This is the visible right flank of a carrier robot used in lobbies and in rain, with no fastener in sight. Seen in y (rearward) and z (up) from a point on the floor under the wheel axle, it must match skins that run up the front at y = -124, over the top at z = 646 with a 132 mm front radius as far as y = 257, then from z = 632 down the back at y = 280, round a 35 mm corner and along a 30° underside to a 124 mm nose radius centred on the axle at z = 145. Between top and back skin lies the gap for the lid's hinges, which the panel covers with a 20 mm corner of its own. A 220 mm wheel cap turns on the axle, handle parts within a 58 mm circle pass through at y = 22, z = 558, and the handle's 87 mm disc turns 4.5 mm outside the panel's inner face, on which six 20 mm stud bases are bonded; 300 a year.

The panel is flat, so I rout it from 4 mm ABS sheet on a vacuum table and need no mould. Four millimetres leaves 0.5 mm to the handle's turning disc. The smooth inner face takes the bonded studs, so nothing shows outside.

The outline follows the neighbouring skins, and the outer edges are rounded 1.5 mm. The wheel opening is 232 mm, which leaves about 6 mm round the turning cap. The handle's opening is 62 mm: it clears the parts passing through by 2 mm and stays hidden under the 87 mm disc.

Shadow grooves, 1.5 mm wide and 0.5 deep, run 5.5 mm inside the front edge and round part of the upper front corner, with a short one near the rear edge. The router cuts them in the same set-up as the outline.

CAD program (FreeCAD, mm):

```python
"""Right side panel."""

import math
import FreeCAD as App
import Part
from FreeCAD import Vector

NOSE_R = 124  # belly round the axle
FRONT, REAR, TOP = -NOSE_R, 280, 646
HUB_Z = 145
SLOPE = 30  # underside, rising to the rear
BROW_R, TAIL_R = 132, 35  # upper front corner, lower rear corner
CORNER_R = 20  # upper rear corner
SIDE_T, SIDE_EDGE = 4, 1.5
OPENING_D = 232
GROOVE_W, GROOVE_DEEP, GROOVE_IN = 1.5, 0.5, 5.5
GROOVE_SWEEP, GROOVE_REAR_Y, GROOVE_REAR_Z = 60, 252, (481, 632)
CURL_Z = 360
PIVOT_Y = 22
PIVOT_Z = 558
PIVOT_WAY = 62


def polar(r, angle):
    return Vector(0, r * math.cos(math.radians(angle)), r * math.sin(math.radians(angle)))


def line(a, b):
    return Part.LineSegment(a, b).toShape()


def arc(a, b, c):
    return Part.Arc(a, b, c).toShape()


def outline(*corners):
    """A closed outline in (y, z). A corner's third number rounds it."""
    points, runs = [Vector(0, y, z) for y, z, size in corners], []
    for k, (corner, p) in enumerate(zip(corners, points)):
        size = corner[2]
        a = (points[k - 1] - p).normalize()
        b = (points[(k + 1) % len(points)] - p).normalize()
        half = a.getAngle(b) / 2
        cut = size / math.tan(half)
        crown = p + (a + b).normalize() * (size / math.sin(half) - size)
        runs.append((p + a * cut, crown, p + b * cut))
    edges = []
    for (start, crown, end), following in zip(runs, runs[1:] + runs[:1]):
        edges.append(arc(start, crown, end))
        edges.append(line(end, following[0]))
    return Part.Face(Part.Wire(edges))


def slope_z(y):
    """Height of the underside."""
    return HUB_Z + y * math.tan(math.radians(SLOPE)) - NOSE_R / math.cos(math.radians(SLOPE))


def groove_faces():
    """Outlines of the two shadow grooves of a side panel, in (y, z)."""
    w = GROOVE_W / 2
    centre, r = Vector(0, FRONT + BROW_R, TOP - BROW_R), BROW_R - GROOVE_IN
    foot = Vector(0, FRONT + GROOVE_IN, CURL_Z)
    side, up = Vector(0, w, 0), Vector(0, 0, w)
    outer = [centre + polar(r + w, 180 - a) for a in (0, GROOVE_SWEEP / 2, GROOVE_SWEEP)]
    inner = [centre + polar(r - w, 180 - a) for a in (GROOVE_SWEEP, GROOVE_SWEEP / 2, 0)]
    tip = centre + polar(r, 180 - GROOVE_SWEEP) + polar(w, 90 - GROOVE_SWEEP)
    front = Part.Wire([
        line(foot - side, outer[0]),
        arc(*outer),
        arc(outer[2], tip, inner[0]),
        arc(*inner),
        line(inner[2], foot + side),
        arc(foot + side, foot - up, foot - side),
    ])
    low, high = [Vector(0, GROOVE_REAR_Y, z) for z in GROOVE_REAR_Z]
    rear = Part.Wire([
        line(low - side, high - side),
        arc(high - side, high + up, high + side),
        line(high + side, low + side),
        arc(low + side, low - up, low - side),
    ])
    return [Part.Face(front), Part.Face(rear)]


def side_outline():
    return outline(
        (FRONT, TOP, BROW_R),
        (FRONT, slope_z(FRONT), NOSE_R),
        (REAR, slope_z(REAR), TAIL_R),
        (REAR, TOP, CORNER_R),
    )


def make_left_side_panel():
    panel = side_outline().extrude(Vector(SIDE_T, 0, 0))
    rim = [e for e in panel.Edges if e.CenterOfMass.x > SIDE_T - 0.01]
    panel = panel.makeFillet(SIDE_EDGE, rim)
    along = Vector(1, 0, 0)
    panel = panel.cut(Part.makeCylinder(OPENING_D / 2, SIDE_T, Vector(0, 0, HUB_Z), along))
    panel = panel.cut(Part.makeCylinder(PIVOT_WAY / 2, SIDE_T, Vector(0, PIVOT_Y, PIVOT_Z), along))
    for face in groove_faces():
        face.translate(Vector(SIDE_T - GROOVE_DEEP, 0, 0))
        panel = panel.cut(face.extrude(Vector(GROOVE_DEEP, 0, 0)))
    return panel


result = make_left_side_panel().mirror(Vector(0, 0, 0), Vector(1, 0, 0))
Part.show(result)
```
